To travel by trailer, a drone's outer wing panels pull off the centre wing, and each needs a member that carries its bending across the joint: 414 N m at 3.8 g, at 703 mm from the aircraft's mid-plane. Inboard it slides into a spar tube of 40.4 mm bore that ends at 702 mm, where an M6 screw from above, at 680 mm, keeps it in; its thread is in a 36.7 mm aluminium plug, glued inside the member. Outboard it is glued through ribs bored 40.3 mm at 703, 830, 1,006 and 1,270 mm, and must take over from a 25 mm tip spar that starts inside it at 1,160 mm, glued in two bushes of 36.7 mm outside diameter; the panel's tip lies at 2,150 mm, rain gets in, and 24 are needed a year.

The bores on both sides call for a round 40 mm member, and a drawn tube bears bending with little weight. In 7075-T6 with a 1.5 mm wall its section modulus is 1,683 mm³, so 414 N m gives 246 MPa, half of yield.

It is 878 mm long, from 402 to 1,280 mm. That puts 300 mm inside the spar. With 0.4 mm of play there, the wing tip can rock by about 0.4 / 300 × 1,450 = 2 mm; half the overlap would double that. At the other end it overlaps the tip spar by 120 mm and passes the last rib.

The tube is sawn, and 0.5 mm chamfers at its ends start it into the bore. One 6.6 mm hole, drilled in a jig through the upper wall only, takes the M6 screw; the weakened section there sees about 290 MPa, still well below yield. Clear anodising protects it from damp.

CAD program (FreeCAD, mm):

```python
"""Wing joiner. z = 0 is its inboard end, 402 mm from the aircraft's mid-plane; z runs outboard, and x points up."""

import FreeCAD as App
import Part
from FreeCAD import Vector

LEAD_IN = 0.5
CLEAR = {3: 3.4, 4: 4.5, 5: 5.5, 6: 6.6, 8: 8.5}
BOOM_X = 680
JOINER_D, JOINER_WALL, JOINER_FROM, JOINER_TO = 40, 1.5, 402, 1280


def drilled(shape, bores):
    """Sinks holes into the part being built."""
    for at, along, d, depth in bores:
        shape = shape.cut(Part.makeCylinder(d / 2, depth, at, along))
    return shape


JOINER_BORES = [(Vector(JOINER_D / 2, 0, BOOM_X - JOINER_FROM), Vector(-1, 0, 0), CLEAR[6], 6)]
d = JOINER_D
wall = JOINER_WALL
length = JOINER_TO - JOINER_FROM

stock = Part.makeCylinder(d / 2, length)
stock = stock.makeChamfer(LEAD_IN, [e for e in stock.Edges if isinstance(e.Curve, Part.Circle)])
stock = stock.cut(Part.makeCylinder(d / 2 - wall, length + 2, Vector(0, 0, -1)))
stock = drilled(stock, JOINER_BORES)

result = stock
Part.show(result)
```
